Main carrier of a 120 g toy quadcopter. Sizes in mm. Datum: body centre on the seam, z up, y to the nose; "out" runs along four arms at 45°.

- Drives, 112 out: two 3.3 dowels, 11.2 inboard and ±7.3 across, to z −4; plate at z −1; 20.2 gear, pinion down to z −10. They need air.
- Upper shell's 3.1 bosses: 29 and 80.5 out, ending at z 5 and 2.
- Legs: screw 35.5 out at z −15.5; tenon 3.8 x 5.8 x 6, 6 further out; 12 N sideways, 36.5 below.
- Lenses 24 x 5.6, 63 out, flange at z −6.7; lamp screw 47.5 out, z −5.7.
- Board: screws on a 30 square, z −1. Battery socket 6.2 x 4 at x −19.3.
- Cell 25 x 43 x 7.5, from below. Door pin 1.5 x 24 at y 26.7, z −18; latch 9 wide at y −26, z −15.2.
- Switch 8.6 x 3.6 x 3.6 at y −29.9.
- 100,000 a year; two side cores at most.

Everything hangs on this piece, so belly, arms and pods are one ABS moulding with a 0.9 mm wall. The melt enters at the middle of the battery bay's roof and runs about 145 mm, down the bay's walls and out to the rim of each pod's tip, or some 160 wall thicknesses. A central entry fills the four arms alike. A thicker bar across the roof leads it to both sides, and the sprue is drilled out as a 4 mm hole.

Ribs 0.9 mm thick cross each arm at 41.5, 70 and 92 mm. The leg's socket stands in the first, which spreads the foot's knock into both flanks. The ribs' ends carry tabs that locate the pieces above.

Sockets for bosses and dowels sit directly over the screw wells, so each screw pulls its joint straight down. The pods' floors are perforated for air. Slots and wells all open along the draw; the two side cores are spent on the hinge lugs.

CAD program (build123d, mm):

```python
"""Lower shell."""

import functools
import math
from build123d import *

ARM = 112  # centre to rotor axis
ARMS = {"front right": 45, "front left": 135, "rear left": 225, "rear right": 315}
WALL = 0.9
DRAFT = 0.7
LEAD_IN = 0.3
PLAN = [(0, 23.3, 23.3), (4, 25.8, 21), (10, 28.8, 18.6), (18, 32.8, 16.6), (28, 38.5, 15), (39, 46, 13.6), (52, 56, 11.9), (64, 66, 10.4),
        (75, 76, 9), (83, 83, 8), (89, 89, 7.6), (94, 94, 8.3), (99, 99, 10), (105, 105, 11.5), (ARM, ARM, 12)]
BACK = [(17, 9.5, 2), (17, 9.5, 2), (16.8, 9.6, 1.7), (16.2, 9.6, 1.2), (15.3, 9.2, 0.8), (14, 8, 0.6), (12.4, 6.5, 0.5), (10.9, 5.3, 0.5),
        (9.6, 4.3, 0.4), (8.8, 3.6, 0.4), (8.6, 3.1, 0.4), (8.9, 2.6, 0.3), (9.5, 2.1, 0.2), (9.9, 1.6, 0.1), (10, 1.4, 0.1)]
BELLY = [(15, 6, 0.5), (15, 6, 0.5), (15, 6.1, 0.5), (14.9, 6.2, 0.4), (14.5, 6, 0.3), (13.6, 5.3, 0.3), (12.2, 4.4, 0.3), (10.7, 3.6, 0.3),
         (9.3, 2.9, 0.3), (8.6, 2.4, 0.3), (8.9, 1.9, 0.2), (10.3, 1.3, 0.2), (12, 0.8, 0.1), (12.9, 0.6, 0.1), (13, 0.5, 0.1)]
SHOULDER_BLEND = {1: 2.2, -1: 3}
WAIST = math.hypot(*PLAN[0][1:])
POD_R = PLAN[-1][2]
POD_BOTTOM = -BELLY[-1][0]
POD_VENT_D, POD_VENT_R = 5.2, 6.3  # the perforated face under the gear
GILL_WIDTH, GILL_SLANT = 1.3, 45
BELLY_GILLS = [(52, 8.3, 6), (56, 7.9, 5.4), (60, 7.6, 4.8), (64, 7.3, 4.2)]
PILOT_D, CLEAR_D, WELL_D, BOSS_D = 1.15, 1.7, 3.1, 3.1
SHELL_SCREWS = [(29, 5), (80.5, 2)]  # along the arm; the height at which the two bosses meet
SPIGOT, WELL_FLOOR = 0.8, 1.2
POD_SCREWS, DOWEL_D, DOWEL_Z = [(-11.2, 7.3), (-11.2, -7.3)], 3.3, -4  # each screw passes through a hollow dowel of the motor holder
POD_SCREW_Z = DOWEL_Z - WELL_FLOOR
REST_X, REST_Y = -6, 9  # two rests under the holder, outboard of the drive's centre of mass
RIB = 0.9
ARM_RIBS, TAB_HEIGHT = [(41.5, 4.2), (70, 2), (92, 1)], 1.5  # along the arm, height over the floor
FIT_PLAY = 0.12
MODULE = 0.3
PINION_TEETH = 11
GEAR_TEETH = 66
CENTRES = MODULE * (PINION_TEETH + GEAR_TEETH) / 2 + 0.05
HOLDER_PLATE = 1
LEG_AT, LEG_Z = 35.5, -15.5
TENON_AT, TENON_THICK, TENON_WIDTH, TENON_LENGTH = ARM_RIBS[0][0] - LEG_AT, 3.8, 5.8, 6  # its socket stands in the arm's first rib
LENS_AT = 63
LENS_LENGTH = 24
LENS_WIDTH = 5.6
LENS_WALL = 1
LENS_SEAT = -6.7
STRIP_SCREW = 47.5
STRIP_Z = LENS_SEAT + LENS_WALL
BAY_WIDTH, BAY_FRONT, BAY_REAR, BAY_TOP, BAY_RIM = 26.9, 23.5, -27, -6.5, -16.5
BAY_SLOTS = [((0, -11), 22, 14), ((-6.2, 15), 9.6, 12), ((6.2, 15), 9.6, 12)]  # centre, width, length
BRIDGE_WIDTH, BRIDGE_THICK, SPRUE_HOLE_D = 5, 1.8, 4  # the roof's middle bar leads the melt to both sides; the sprue is drilled out of it
SCOOP_Y, SCOOP_R, SCOOP_TOP = -5, (6, 3.2), -11  # for a fingertip beside the cell
CELL_WIDTH = 25
CELL_ROOM = 44
HINGE_Y = BAY_FRONT + 3.2
HINGE_Z = -18
HINGE_PIN_LENGTH = 24
KNUCKLE_D = 3.6
LUG_WIDTH = 2.4
LUG_BORE = 1.52
LATCH_WIDTH = 9
LATCH_THICK = 1.4
LATCH_GAP = 1
LEDGE_DEPTH = 1
LEDGE_TOP = -15.2
LATCH_Y = BAY_REAR + LEDGE_DEPTH + 0.1  # the back of the latch at its barb
LATCH_BEND_Y = LATCH_Y + 1.3 + LATCH_THICK + LATCH_GAP / 2  # its bend leans forward, to clear the ledge as the door swings
LATCH_FRONT = LATCH_BEND_Y + LATCH_GAP / 2 + LATCH_THICK
BOARD_SIZE = 36
BOARD_THICK = 1
BOARD_HOLES = 30
BOARD_Z = -1
BOARD_TOP = BOARD_Z + BOARD_THICK
BOARD_KEY, BOARD_KEY_D = (0, BOARD_SIZE / 2), 2  # a pin in a notch at the nose: the board seats one way only
CONNECTORS = {"motor": (5.9, 4.5, 6, 2, 0.75, 0.55), "lamp": (4.25, 3.2, 4.2, 1.25, 0.5, -0.45), "battery": (6.2, 4, 14, 2, None, 0)}
SOCKET_FLANGE = 0.8
BATTERY_SOCKET = Location((-BOARD_SIZE / 2 - 1.3, 0, 0), 90)  # its mouth is flush with the belly, its flange lies under the edge of the board
SWITCH_SIZE = (8.6, 3.6, 3.6)
SWITCH_Y = -29.9
KNOB = 1.5
SWITCH_TRAVEL = 2


def lean(height, angle=DRAFT):
    """What a drafted wall gains over its height."""
    return abs(height) * math.tan(math.radians(angle))


def turned(*profile, mode=Mode.ADD):
    """A round feature from its (radius, z) outline, at the current places."""
    return add(Solid.revolve(Face(Wire.make_polygon([(r, 0, z) for r, z in profile])), 360, Axis.Z), mode=mode)


def boss(d, tip, root, edge=0, mode=Mode.ADD):
    """A round post that is d across at its tip and grows toward its root."""
    way = math.copysign(edge, root - tip)
    nose = [(d / 2 - edge, tip), (d / 2, tip + way)] if edge else [(d / 2, tip)]
    return turned((0, tip), *nose, (d / 2 + lean(root - tip), root), (0, root), mode=mode)


def hole(d, mouth, end, edge=LEAD_IN):
    """A cored hole with a lead-in at its mouth."""
    way = math.copysign(edge, end - mouth)
    return turned((0, mouth), (d / 2 + edge, mouth), (d / 2, mouth + way), (d / 2, end), (0, end), mode=Mode.SUBTRACT)


def pilot(mouth, end):
    """The tapered hole in which a screw forms its thread."""
    way = math.copysign(0.2, end - mouth)
    return turned((0, mouth), (PILOT_D / 2 + 0.2, mouth), (PILOT_D / 2, mouth + way), (PILOT_D / 2 - lean(end - mouth, 0.55), end), (0, end), mode=Mode.SUBTRACT)


def block(x, y, z, mode=Mode.ADD):
    """A box between two values on each axis."""
    return add(Solid.make_box(*(abs(b - a) for a, b in (x, y, z)), Plane((min(x), min(y), min(z)))), mode=mode)


def pad(x, y, tip, root, mode=Mode.ADD):
    """A rib or pad between two values of x and y at its tip, which grows toward its root."""
    ends = [Wire.make_polygon([(a, b, z) for a, b in ((min(x) - g, min(y) - g), (max(x) + g, min(y) - g), (max(x) + g, max(y) + g), (min(x) - g, max(y) + g))])
            for z, g in ((tip, 0), (root, lean(root - tip)))]
    corners = [e.vertices() for e in ends]
    sides = [Face(Wire.make_polygon([corners[0][k], corners[0][k - 1], corners[1][k - 1], corners[1][k]])) for k in range(4)]
    return add(Solid(Shell([*map(Face, ends), *sides])).fix(), mode=mode)


def both(width):
    return -width / 2, width / 2


def on_arms():
    return PolarLocations(0, len(ARMS), ARMS["front right"])


def section_poles(k, side, depth):
    """The points that shape section k: crown, shoulder and flank; with depth, that far under the surface."""
    rows = BACK if side > 0 else BELLY
    (spine, along, out), (high, inset, drop) = PLAN[k], rows[k]
    across = Vector(along - spine, out)
    wide, fall, skew = across.length, 0, 1
    if 0 < k < len(PLAN) - 1:
        rim = Vector(PLAN[k + 1][1:]) - Vector(PLAN[k - 1][1:])
        fall = (rows[k + 1][0] - rows[k - 1][0]) / (PLAN[k + 1][0] - PLAN[k - 1][0])
        skew = rim.length * wide / abs(rim.cross(across).Z)
    tilt, blend = fall * across.X / wide, SHOULDER_BLEND[side]
    shoulder, knee = Vector(wide - inset, high - drop + tilt * (wide - inset)), Vector(wide - 0.012 * high, high / 3)
    crown = Vector(0, high) + Vector(1, tilt) * 0.4 * (shoulder.X - blend)
    before, after = (shoulder + (p - shoulder).normalized() * blend for p in (crown, knee))
    net = [Vector(0, high), crown, before, shoulder, after, knee, Vector(wide, 0)]
    inward = [Vector(q.Y - p.Y, p.X - q.X).normalized() for p, q in zip(net, net[1:])]
    moves = [Vector(0, -1), *((m + n) / (1 + m.dot(n)) for m, n in zip(inward, inward[1:])), Vector(-1, 0)]
    net = [p + Vector(m.X * skew, m.Y * math.hypot(1, fall)) * depth for p, m in zip(net, moves)]
    return [Vector(spine, 0, side * p.Y) + across * (p.X / wide) for p in net]


@functools.cache
def skin(side, depth=0):
    """The body above (1) or below (-1) the seam: a loft for each half arm and a round nose on each pod."""
    stations = [spine + along for spine, along, _ in PLAN]
    guides = []
    for j, points in enumerate(zip(*(section_poles(k, side, depth) for k in range(len(PLAN))))):
        start = Vector(1, -1 if j else 0).normalized() * ((points[1] - points[0]).length / (stations[1] - stations[0]))
        guides.append(Edge.make_spline(list(points), [start, Vector(0.5, 0)], parameters=stations, scale=False).geom_adaptor())
    count = 36
    steps = [stations[0] + (stations[-1] - stations[0]) * (k / count - math.sin(2 * math.pi * k / count) / 9) for k in range(count + 1)]
    sections = [Edge.make_bspline([Vector(g.Value(t)) for g in guides], [0, 0, 0, 0, 1, 2, 3, 4, 4, 4, 4], 3) for t in steps]
    flank = Shell.make_loft([Wire([s]) for s in sections]).face()
    nose = Face.revolve(sections[-1], -180, Axis((ARM, 0, 0), (0, 0, 1)))
    faces = [f.rotate(Axis.Z, angle) for angle in ARMS.values() for f in (flank, flank.mirror(Plane.XZ), nose)]
    rim = Wire([e for e in Shell(faces).edges() if abs((e @ 0.5).Z) < 1e-4])
    return Solid(Shell([*faces, Face(rim)])).fix()


def surface(side, depth, point, way):
    """Where a line from a point inside the front right arm meets the skin, in the arm's coordinates."""
    line = Axis(point, way).located(Rot(0, 0, ARMS["front right"]))
    hits = [p for p, _ in skin(side, depth).find_intersection_points(line) if (p - line.position).dot(line.direction) > 0]
    return Vector(point) + Vector(way) * min((p - line.position).length for p in hits)


def roof(side, along, across=0, depth=WALL):
    return surface(side, depth, (along, across, side * 0.1), (0, 0, side)).Z


def gills(rows, side):
    with BuildPart() as slots:
        with BuildSketch(), on_arms():
            for along, across, length in rows:
                for hand in (1, -1):
                    with Locations((along, hand * across)):
                        SlotOverall(length, GILL_WIDTH, rotation=-hand * GILL_SLANT)
        extrude(amount=side * 20)
    return slots.part


def knob_slot():
    block(both(KNOB + SWITCH_TRAVEL + 0.4), (-WAIST - 2, SWITCH_Y - SWITCH_SIZE[1] / 2), both(KNOB + 0.4), Mode.SUBTRACT)


def bay(depth):
    """The box round the battery, or the room that far inside its walls."""
    grow = WALL - depth
    with BuildPart() as box:
        pad(both(BAY_WIDTH + 2 * grow), (BAY_REAR - grow, BAY_FRONT + grow), BAY_TOP + grow, BAY_RIM - 5)
    return box.part


def scoop(depth):
    """The wall round the finger's scoop, or the room that far inside it."""
    grow = WALL - depth
    with BuildPart() as cone, Locations((BAY_WIDTH / 2, SCOOP_Y)):
        turned((0, BAY_RIM), (SCOOP_R[0] + 1.1 * grow, BAY_RIM), (SCOOP_R[1] + 0.6 * grow, SCOOP_TOP + grow), (0, SCOOP_TOP + grow))
    return cone.part


def tenon(grow, top, root, mode=Mode.ADD):
    """A leg's tenon, placed from the leg's screw; with grow, that much wider on each side, for its socket's room or wall."""
    return pad((TENON_AT - TENON_THICK / 2 - grow, TENON_AT + TENON_THICK / 2 + grow), both(TENON_WIDTH + 2 * grow), top, root, mode)


def lens_outline(grow):
    with Locations((LENS_AT, 0)):
        SlotOverall(LENS_LENGTH + 2 * grow, LENS_WIDTH + 2 * grow)


def lower_shell_inside():
    """All that stands on the lower shell's floor."""
    switch_back, deep = SWITCH_Y + SWITCH_SIZE[1] / 2, -BELLY[0][0]
    width, depth, *_ = CONNECTORS["battery"]
    with BuildPart() as inside:
        add(bay(0))
        add(scoop(0))
        pad(both(BAY_WIDTH + WALL), both(BRIDGE_WIDTH), BAY_TOP + BRIDGE_THICK, BAY_TOP)
        boss(SPRUE_HOLE_D + 3, BAY_TOP + BRIDGE_THICK, BAY_TOP)
        with Locations(BOARD_KEY):
            boss(BOARD_KEY_D, BOARD_TOP + 0.5, BAY_TOP, LEAD_IN)
        with Locations(BATTERY_SOCKET):
            pad(both(width + 2 * RIB + 0.4), both(depth + 2 * RIB + 0.4), BOARD_Z - SOCKET_FLANGE, deep)
        pad(both(LATCH_WIDTH + 2), (BAY_REAR - WALL - 0.3, BAY_REAR), BAY_TOP + WALL, deep)
        with GridLocations(BOARD_HOLES, BOARD_HOLES, 2, 2):
            boss(BOSS_D, BOARD_Z, deep)
        for hand in (1, -1):  # the switch's cradle
            pad((hand * 3.2, hand * (SWITCH_SIZE[0] / 2 + 1)), (-WAIST - 1, switch_back + 0.85), 0, deep)
        with on_arms():
            pad((SHELL_SCREWS[0][0], LENS_AT), both(RIB), LEG_Z + 4.5, deep)
            pad((LENS_AT, SHELL_SCREWS[1][0]), both(RIB), LENS_SEAT - 0.2, deep)
            for along, height in ARM_RIBS:
                floor, side = roof(-1, along), surface(-1, WALL, (along, 0, -0.1), (0, 1, 0)).Y
                pad((along - RIB / 2, along + RIB / 2), both(2 * side + 2), min(floor + height, LENS_SEAT - 0.3), deep)
                for hand in (1, -1):
                    pad((along - RIB / 2, along + RIB / 2), (hand * (side - 1.5), hand * (side + 1)), 0, deep)
            for along, top in ((LEG_AT, LEG_Z + 6), (STRIP_SCREW, STRIP_Z)):
                with Locations((along, 0)):
                    boss(BOSS_D, top, deep)
            with Locations((LEG_AT, 0)):
                tenon(FIT_PLAY / 2 + RIB, LEG_Z + TENON_LENGTH, LEG_Z)
            for x, y in POD_SCREWS:
                with Locations((ARM + x, y)):
                    boss(DOWEL_D + FIT_PLAY + 2 * RIB, -HOLDER_PLATE, deep)
                pad((ARM + x - 2.2, ARM + x + 2.2), (y, math.copysign(POD_R, y)), -HOLDER_PLATE, deep)
                pad((ARM + REST_X - RIB / 2, ARM + REST_X + RIB / 2), (math.copysign(REST_Y, y), math.copysign(POD_R, y)), -HOLDER_PLATE, deep)
        with BuildSketch(Plane.XY.offset(LENS_SEAT)), on_arms():
            lens_outline(LENS_WALL)
        extrude(amount=deep - LENS_SEAT, taper=-DRAFT)
        add(skin(-1, WALL / 2), mode=Mode.INTERSECT)
    return inside.part


def lower_shell_outside():
    """The bay's rim, the hinge and the seats of the legs."""
    with BuildPart() as outside:
        rim = WALL + lean(BAY_RIM - BAY_TOP - WALL)
        pad(both(BAY_WIDTH + 2 * rim), (BAY_REAR - rim, BAY_FRONT + rim), BAY_RIM, BAY_TOP - 1)
        for hand in (1, -1):
            lug = (hand * (HINGE_PIN_LENGTH / 2 - LUG_WIDTH), hand * HINGE_PIN_LENGTH / 2)
            pad(lug, (HINGE_Y - KNUCKLE_D / 2, HINGE_Y + KNUCKLE_D / 2), HINGE_Z - KNUCKLE_D / 2, BAY_TOP - 1)
            pad((lug[0] + hand * 0.3, lug[1] - hand * 0.3), (BAY_FRONT + 0.5, HINGE_Y - 1.2), BAY_RIM + 0.2, BAY_TOP - 1)
        with on_arms(), Locations((LEG_AT, 0)):
            boss(BOSS_D + 1.5, LEG_Z, LEG_Z + 3)
            tenon(FIT_PLAY / 2 + RIB + 0.1, LEG_Z, LEG_Z + 4)
        add(skin(-1, WALL / 2), mode=Mode.SUBTRACT)
    return outside.part


width, depth, height, *_ = CONNECTORS["battery"]
with BuildPart() as shell:
    add(skin(-1))
    add(skin(-1, WALL), mode=Mode.SUBTRACT)
    add(gills(BELLY_GILLS, -1), mode=Mode.SUBTRACT)
    add(lower_shell_inside())
    add(lower_shell_outside())
    add(bay(WALL), mode=Mode.SUBTRACT)
    add(scoop(WALL), mode=Mode.SUBTRACT)
    with on_arms():
        for along, _ in ARM_RIBS:  # tabs that locate the upper shell and the pod covers
            side = min(surface(1, WALL, (along + end, 0, TAB_HEIGHT), (0, 1, 0)).Y for end in both(RIB)) - FIT_PLAY
            for hand in (1, -1):
                block((along - RIB / 2, along + RIB / 2), (hand * (side - 1.2), hand * side), (0, TAB_HEIGHT))
        for along, meet in SHELL_SCREWS:  # a socket for the upper shell's boss, over the screw's well
            with Locations((along, 0)):
                boss(WELL_D - 0.15 + 2 * RIB, meet + SPIGOT, roof(-1, along, depth=WALL / 2))
                hole(BOSS_D + 0.15, meet + SPIGOT, meet, 0.2)
                boss(WELL_D - 0.15, meet - WELL_FLOOR, BAY_RIM, mode=Mode.SUBTRACT)
                hole(CLEAR_D, meet - WELL_FLOOR, meet + 1, 0.2)
        with Locations((LEG_AT, 0)):
            pilot(LEG_Z, LEG_Z + 7)
            tenon(FIT_PLAY / 2, LEG_Z + TENON_LENGTH + 0.1, LEG_Z, Mode.SUBTRACT)
        with Locations((STRIP_SCREW, 0)):
            pilot(STRIP_Z, roof(-1, STRIP_SCREW + 1) + 0.1)
        with Locations(*((ARM + x, y) for x, y in POD_SCREWS)):  # a socket for the holder's dowel, over the screw's well
            hole(DOWEL_D + FIT_PLAY, -HOLDER_PLATE, DOWEL_Z, 0.2)
            boss(WELL_D, POD_SCREW_Z, POD_BOTTOM - 1, mode=Mode.SUBTRACT)
            hole(CLEAR_D, POD_SCREW_Z, 0, 0.2)
    with BuildSketch(Plane.XY.offset(POD_BOTTOM - 1)), on_arms(), Locations((ARM, 0)):  # the gear's perforated guard
        Circle(POD_VENT_R - POD_VENT_D / 2 - 1.5)
        with PolarLocations(POD_VENT_R, 6, 30):
            Circle(POD_VENT_D / 2)
        with Locations((-CENTRES, 0)):
            Circle(POD_VENT_D / 2 - 0.6)
    extrude(amount=4, mode=Mode.SUBTRACT)
    with BuildSketch(Plane.XY.offset(LENS_SEAT)), on_arms():
        lens_outline(0)
    extrude(amount=BAY_RIM - LENS_SEAT, taper=DRAFT, mode=Mode.SUBTRACT)
    with GridLocations(BOARD_HOLES, BOARD_HOLES, 2, 2):
        pilot(BOARD_Z, BAY_TOP - 2)
    with BuildSketch(Plane.XY.offset(BAY_TOP - 1)):
        for centre, across, length in BAY_SLOTS:
            with Locations(centre):
                RectangleRounded(across, length, 2)
        Circle(SPRUE_HOLE_D / 2)
    extrude(amount=BRIDGE_THICK + 2, mode=Mode.SUBTRACT)
    for hand in (1, -1):  # stops behind the cell
        pad((hand * (CELL_WIDTH / 2 - 2), hand * (BAY_WIDTH / 2 + 0.4)), (BAY_FRONT - CELL_ROOM - RIB, BAY_FRONT - CELL_ROOM), BAY_RIM + 2, BAY_TOP + 0.4)
    block(both(LATCH_WIDTH + 0.6), (BAY_REAR - 0.4, BAY_REAR + LEDGE_DEPTH), (BAY_RIM, LEDGE_TOP))  # the latch's ledge, under a window
    pad(both(LATCH_WIDTH + 0.6), (BAY_REAR - 0.12, LATCH_FRONT + 0.4), LEDGE_TOP, BAY_TOP + 2, Mode.SUBTRACT)
    with Locations(BATTERY_SOCKET):
        pad(both(width + FIT_PLAY), both(depth + FIT_PLAY), BOARD_Z - height - 0.3, BOARD_Z, Mode.SUBTRACT)
    with Locations((0, SWITCH_Y)):
        Box(SWITCH_SIZE[0] + FIT_PLAY, SWITCH_SIZE[1] + FIT_PLAY, SWITCH_SIZE[2], mode=Mode.SUBTRACT)
    knob_slot()
    for hand in (1, -1):
        with Locations(Plane((0, HINGE_Y, HINGE_Z), z_dir=(hand, 0, 0))):
            hole(LUG_BORE, HINGE_PIN_LENGTH / 2 + 0.1, HINGE_PIN_LENGTH / 2 - LUG_WIDTH - 1)

result = shell.part
```
